- Keeps water off a drone's main power bars and a circuit board, to IP67. It comes off for service.
- Datum: middle of the deck's front edge, on its top face; y to the tail, z up.
- Power bars and leads lie within x = ±120, y = 37 to 117, and a circuit board within x = ±55, y = 124 to 168, up to z = 48.
- Cables also pass through the deck at (±76, 150) and (±104, 136). Their grommets and a socket's nut reach up to 15 mm from these points, and must lie under the cover too.
- The battery socket rises through the cover: neck 72 x 30 mm, centred at y = 33, top at z = 58. Round it lies a shoulder at z = 48.6, x = ±42, y = 13 to 66, with M4 threads at (±28, 57.5).
- The battery's nose hangs over the deck at z = 60.
- Antenna bases, 14 mm across, stand at (±143, 136).
- The deck is flat sheet, 350 mm wide to y = 72, 304 mm from y = 100 to 145, then 248 mm at y = 178 and 164 mm at y = 194. It can take nuts underneath, except over the side beams, beyond x = ±145 up to y = 70, and over two ribs 8 mm wide at x = ±49.
- Faults at 68 V and 700 A are possible inside.
- 300 a year; hosed down daily.

Two joints need sealing: the edge on the deck, and the roof round the socket. Both lie flat, so one straight-pull mould makes the part, with 2° of draft and no slides. PC-ABS V0 does not feed a fire from a bad contact. The wall is 2.2 mm and the top stands at 54 mm, below the battery's nose.

Each joint takes a 5 mm foam gasket squeezed to 3.2 mm, or 36%. The squeeze must not depend on the fitter. Ten ears round the edge therefore have feet 3.2 mm high, which land on the deck. Two more feet under the roof land on the socket's shoulder, where screws draw the roof down.

A rim 4 mm wide and 3 mm thick backs the edge gasket. In front the outline steps in beside the socket, which leaves room for two of the ten screws; without them the long front edge would lift. The socket's opening clears its neck by 0.5 mm.

The part in CadQuery (millimetres):

```python
"""Rear cover."""

import cadquery as cq

SIDES = (-1, 1)
CLEAR = {3: 3.4, 4: 4.5, 5: 5.5, 6: 6.6, 8: 9}


def both_sides(half):
    """A closed outline from its half at positive x."""
    return [*half, *((-x, y) for x, y in reversed(half) if x)]


def rods(points, z, d, length):
    """Upright cylinders on the points, from the height z."""
    return cq.Workplane("XY", origin=(0, 0, z)).pushPoints(points).circle(d / 2).extrude(length)


PLUG_Y = 33
SOCKET_NECK = (72, 30)
ROOF_SCREWS, ROOF_FOOT = [(s * 28, 57.5) for s in SIDES], 8  # they draw the cover's roof down on the socket's gasket
TAIL = both_sides([(48, 5), (60, 22), (128, 22), (128, 138), (92, 176)])  # it steps back beside the socket, to leave room for two screws along its front
TAIL_EARS = [(s * x, y, s * u, v) for x, y, u, v in ((72, 11, 0, 1), (139, 38, -1, 0), (139, 110, -1, 0), (121, 165, -1, 0), (72, 187, 0, -1)) for s in SIDES]  # screw, and the way to the wall
TAIL_SCREWS = [ear[:2] for ear in TAIL_EARS]
TAIL_H, TAIL_WALL, TAIL_DRAFT, TAIL_EAR, TAIL_RIM, TAIL_R = 54, 2.2, 2, 3, 4, 10
TAIL_GAP = 3.2
SOCKET_SHOULDER = TAIL_H - TAIL_WALL - TAIL_GAP


def tail_outline(wall):
    """The cover's outline, a wall further in, with its corners rounded."""
    wire = cq.Wire.makePolygon([cq.Vector(x, y, TAIL_GAP) for x, y in TAIL], close=True)
    wire = wire.fillet2D(TAIL_R, wire.Vertices())
    if wall:
        wire = wire.offset2D(-wall)[0]
    return cq.Workplane("XY", origin=(0, 0, TAIL_GAP)).add(wire).toPending()


def tail_body(wall):
    """The cover's outside, or with a wall its room, into which the roof screws' feet stand."""
    body = (
        tail_outline(wall)
        .extrude(TAIL_H - wall - TAIL_GAP, taper=TAIL_DRAFT)
        .faces(">Z")
        .edges()
        .fillet(5 - wall)
    )
    if wall:
        body = body.cut(rods(ROOF_SCREWS, SOCKET_SHOULDER, ROOF_FOOT, TAIL_GAP))
    return body


def tail_with_ears():
    """A rim for the gasket, and ears whose feet limit its squeeze."""
    body = tail_body(0).union(tail_outline(-TAIL_RIM).extrude(TAIL_EAR))
    for x, y, u, v in TAIL_EARS:
        ear = (
            cq.Workplane(cq.Plane((x, y, TAIL_GAP), (u, v, 0), (0, 0, 1)))
            .center(9, 0)
            .rect(30, 16)
            .extrude(TAIL_EAR)
            .edges("|Z")
            .fillet(4)
        )
        body = body.union(ear)
    return body.union(rods(TAIL_SCREWS, 0, 9, TAIL_GAP))


socket_opening = (
    cq.Workplane("XY", origin=(0, PLUG_Y, TAIL_H - TAIL_WALL - 1))
    .rect(SOCKET_NECK[0] + 1, SOCKET_NECK[1] + 1)
    .extrude(TAIL_WALL + 2)
    .edges("|Z")
    .fillet(4)
)

cover = (
    tail_with_ears()
    .cut(tail_body(TAIL_WALL))
    .cut(socket_opening)
    .cut(rods(TAIL_SCREWS, 0, CLEAR[4], TAIL_GAP + TAIL_EAR + 1))
    .cut(rods(ROOF_SCREWS, SOCKET_SHOULDER, CLEAR[4], TAIL_H - SOCKET_SHOULDER))
)

result = cover
```
